The water separated from a compressed-air line collects in this bowl, and the user must see its level. Heights are measured down from the ceiling of the housing's seat.

- Housing: 43 mm bore, straight for 6 mm, then a cone. An O-ring of 2 mm cord seals in it.
- Steel guard round the bowl: 42.6 mm inside, narrowing from 43 mm down. Its floor, dished at 10° with an 8.8 mm corner radius, has a 17.6 mm hole at 86.8 mm. The guard carries the end thrust, 1,450 N at 1.0 MPa. Bowl and guard must turn and come off together; the guard has four windows 9.5 mm wide, top edges at 20.5 mm.
- Drain valve: 8 mm shank under a 12 mm hexagon seated at 83.8 mm, held by a clip at 90.4 mm, sealed by a 1.5 mm cord O-ring. It must not turn.
- Inside: a 32 mm baffle down to 43 mm, with room for water to pass.

Proof is 1.5 MPa, temperature 5 to 60 °C. Make 100,000 a year.

Seeing the level calls for a clear material, and pressure for a tough one: polycarbonate, injection-moulded in a polished tool.

The bore tapers from 35.6 mm at the mouth to 33.8 mm near the floor. It frees the core and leaves about 1.3 mm round the baffle for water. The side wall is thinnest behind the O-ring groove, at 2.1 mm. The stress there is 1.0 × 17.8 / 2.1 = 8.5 MPa, and 12.7 MPa at proof. The groove's root is 39.8 mm, which squeezes the 2 mm cord to 1.6 mm.

The floor is 3 mm thick and copies the guard's dish and corner, so the steel backs it and takes the thrust. Two nibs, 8 mm wide and sloped below, snap 0.5 mm into the guard's windows and make the two turn as one.

A 17 mm boss passes through the guard's hole. It holds the drain's O-ring in a recess, and a hexagonal pocket 2 mm deep keeps the drain from turning.

The model, in CadQuery:

```python
"""Filter bowl. Z points up, and its zero lies 13 mm above the ceiling of the housing's seat."""

from math import radians, tan
import cadquery as cq

BODY = 53
SEAL_D, CEILING_Z = 43, -13  # bowl seat
LEAD = 30
LEAD_W = 0.35
GLAND_H, GLAND_GAP = 2, 1.2  # recess for an O-ring of 1.5 cord
GUARD_D, GUARD_FOOT_D, GUARD_T, GUARD_Z, GUARD_R, GUARD_HOLE = 45, 43.2, 1.2, -101, 10, 17.6
DISH = 10
WINDOW_TOP = -33.5
BOWL_BOSS, BOWL_D, BOWL_T = 17, 40.3, 3
SHOULDER_Z, BOWL_GROOVE, NIB_W, NIB_CATCH = -17.5, 2.6, 8, 0.5
FLOOR_Z = GUARD_Z + GUARD_T + BOWL_T
TAPER_Z = -56
DRAIN_D = 8
DRAIN_Z = -103.2
DRAIN_AF = 12


def slope(height, degrees):
    return height * tan(radians(degrees))


def outline(points):
    """A face through corners (u, v), or (u, v, radius) where they are rounded."""
    corners = [p[:2] for p in points]
    sketch = cq.Sketch().polygon(corners + corners[:1])
    for u, v, radius in (p for p in points if len(p) == 3):
        sketch = sketch.reset().vertices(cq.selectors.NearestToPointSelector((u, v, 0))).fillet(radius)
    return sketch.reset()


def turned(*profile):
    """Revolves corners (radius, height) about the Z axis."""
    return cq.Workplane("XZ").placeSketch(outline(profile)).revolve(360, (0, 0, 0), (0, 1, 0))


r, gland, boss = DRAIN_D / 2 + 0.1, DRAIN_D / 2 + GLAND_GAP, BOWL_BOSS / 2
bowl_r, collar, top = BOWL_D / 2, SEAL_D / 2 - 0.15, CEILING_Z - 0.4
foot = bowl_r - slope(TAPER_Z - GUARD_Z, 0.55)

# Floor and corner have the guard's inner form, so that the steel backs them.
eye, guard_foot = GUARD_HOLE / 2, GUARD_FOOT_D / 2 - 0.2 - GUARD_T
nest = [
    (eye, GUARD_Z + GUARD_T),
    (guard_foot, GUARD_Z + GUARD_T + slope(guard_foot - eye, DISH), GUARD_R - GUARD_T),
    (GUARD_D / 2 - GUARD_T, TAPER_Z),
]

# The boss runs from the inside to the outside.
bowl = turned(
    (boss, GUARD_Z + GUARD_T),
    *nest,
    (collar, -22),
    (collar, top - 0.8),
    (collar - 0.5, top),
    (17.8, top),
    (foot - BOWL_T + 0.2, FLOOR_Z + 1.5, GUARD_R - GUARD_T - BOWL_T),
    (boss, FLOOR_Z),
    (boss - 0.1, FLOOR_Z + 2),
    (gland, FLOOR_Z + 2),
    (gland, FLOOR_Z - GLAND_H),
    (r, FLOOR_Z - GLAND_H),
    (r + 0.1, DRAIN_Z),
    (boss - 1, DRAIN_Z),
    (boss - 0.1, DRAIN_Z + 1),
)
bowl = bowl.cut(
    turned((foot, GUARD_Z), (bowl_r, TAPER_Z), (bowl_r, -24.5), (collar, -22), (GUARD_D, -22), (GUARD_D, GUARD_Z))
)

# for the O-ring
groove = (
    cq.Workplane("XY", origin=(0, 0, SHOULDER_Z))
    .circle(SEAL_D / 2)
    .circle(SEAL_D / 2 - 1.6)
    .extrude(BOWL_GROOVE)
)
bowl = bowl.cut(groove)

# two nibs snap into the guard's windows, so that bowl and guard turn and come off as one
tip, catch = GUARD_D / 2 - GUARD_T + NIB_CATCH, WINDOW_TOP - 0.5
nibs = turned(
    (bowl_r - 0.5, catch), (tip, catch), (tip, catch - 1), (bowl_r - 0.5, catch - 7)
).intersect(cq.Workplane("XY").box(BODY, NIB_W, 2 * BODY))
bowl = bowl.union(nibs)

# keys the drain's body
key = (
    cq.Workplane("XY", origin=(0, 0, FLOOR_Z))
    .polygon(6, DRAIN_AF + 0.2, circumscribed=True)
    .workplane(offset=2)
    .polygon(6, DRAIN_AF + 0.2 + 2 * slope(2, 1), circumscribed=True)
    .loft(combine=False)
    .rotate((0, 0, 0), (0, 0, 1), 30)
)
bowl = bowl.cut(key)

# The cone at the mouth of a bore that an O-ring enters.
lead_in = turned((gland, FLOOR_Z), (gland + LEAD_W, FLOOR_Z), (gland, FLOOR_Z - slope(LEAD_W, 90 - LEAD)))

result = bowl.cut(lead_in)
```
